We need a holder that carries an airspeed probe above the roof of a small survey aircraft, clear of the air that the body disturbs. Measure from the top of an 8.2 mm hole that goes straight down through its seat, a flat on the foam roof from 12 mm ahead of the hole to 11 mm behind it. Along the seat's left side, 5.7 mm from the hole's axis, runs a straight foam wall over 4 mm high.

The probe is a 4 mm tube with a 7 mm body, 16 mm long, at its rear; it measures 98 mm overall. Its static holes lie 16 mm behind the tip and need at least 10 mm of free tube behind them. Two 3 mm hoses leave the body rearward and go down behind the holder.

A hatch slides out forward and upward just ahead of the seat, so anything that reaches forward must stay 40 mm above the seat. Air load is under 1 N at 17 m/s. Dry weather; 300 a year.

The probe has to sit high and forward while the foot stays behind the hatch, so the mast is an inverted L. The post is 20 mm long and 60 mm high; the arm reaches 66 mm forward, with its underside at least 44 mm up.

I sinter it from PA12. At 300 a year a mould with a long core for the probe isn't worth its cost.

The probe goes in from behind: a 7.2 mm bore takes the body up to its shoulder, and a 4.2 mm bore carries the tube through the arm. It stands 28 mm out of the nose, which puts the static holes 12 mm ahead of the mast. At 11 mm wide, the mast keeps 1.9 mm of wall beside the body.

The post is hollow with 2 mm walls. A 4 mm bore through the 8 mm spigot lets the loose powder out. The spigot also places the mast on the roof while the glue sets. Being round, it lets the mast turn, so the mast's left side is held along the seat's foam wall until then, to point the probe straight ahead.

The model, in build123d:

```python
"""Pitot mast. The probe goes in from behind, up to its body's shoulder."""

from build123d import *

PLAY = 0.2  # glue gap round the probe, across
MAST_T = 11
MAST_SPIGOT = (8, 8)
MAST_WALL = 2
MAST = [(-10, 0), (10, 0), (10, 60), (-30, 59), (-66, 55), (-66, 46), (-10, 44)]  # its side, as y and z
PITOT, PITOT_Z, PITOT_BACK, PITOT_BODY = (4, 2, 98), 50.5, 4, (7, 16)  # outside, inside, length; its height and rear end in the mast


def rod(d, start, way, length):
    return Solid.make_cylinder(d / 2, length, Plane(start, z_dir=way))


def case(size, corner=2):
    with BuildPart() as piece:
        with BuildSketch():
            RectangleRounded(size[0], size[1], corner)
        extrude(amount=size[2])
    return piece.part


TOP = (Align.CENTER, Align.CENTER, Align.MAX)
Y = Vector(0, 1, 0)
Z = Vector(0, 0, 1)

nose, back = MAST[4][0], Vector(0, MAST[1][0], PITOT_Z)
with BuildPart() as mast:
    with BuildSketch(Plane.YZ) as side:
        Polygon(*MAST, align=None)
        fillet([v for v in side.vertices() if v.Y > 40 and v.X > -20], 5)
    extrude(amount=MAST_T / 2, both=True)
    fillet([e for e in mast.edges() if abs(e.center().X) > 5 and e.center().Z > 1 and e.center().Y > nose + 1], 2.5)
    fillet(mast.faces().sort_by(Axis.Y)[0].edges(), 1.5)
    Cylinder(MAST_SPIGOT[0] / 2, MAST_SPIGOT[1], align=TOP)
    add(case((MAST_T - 2 * MAST_WALL, 2 * (back.Y - MAST_WALL), MAST[-1][1] - 2 * MAST_WALL)).moved(Pos(0, 0, MAST_WALL)), mode=Mode.SUBTRACT)
    add(rod(MAST_SPIGOT[0] - 2 * MAST_WALL, Z * -MAST_SPIGOT[1], Z, 20), mode=Mode.SUBTRACT)  # lets the powder out of the post
    add(rod(PITOT[0] + PLAY, back, -Y, back.Y - nose), mode=Mode.SUBTRACT)
    add(rod(PITOT_BODY[0] + PLAY, back, -Y, back.Y - PITOT_BACK + PITOT_BODY[1]), mode=Mode.SUBTRACT)

result = mast.part
```
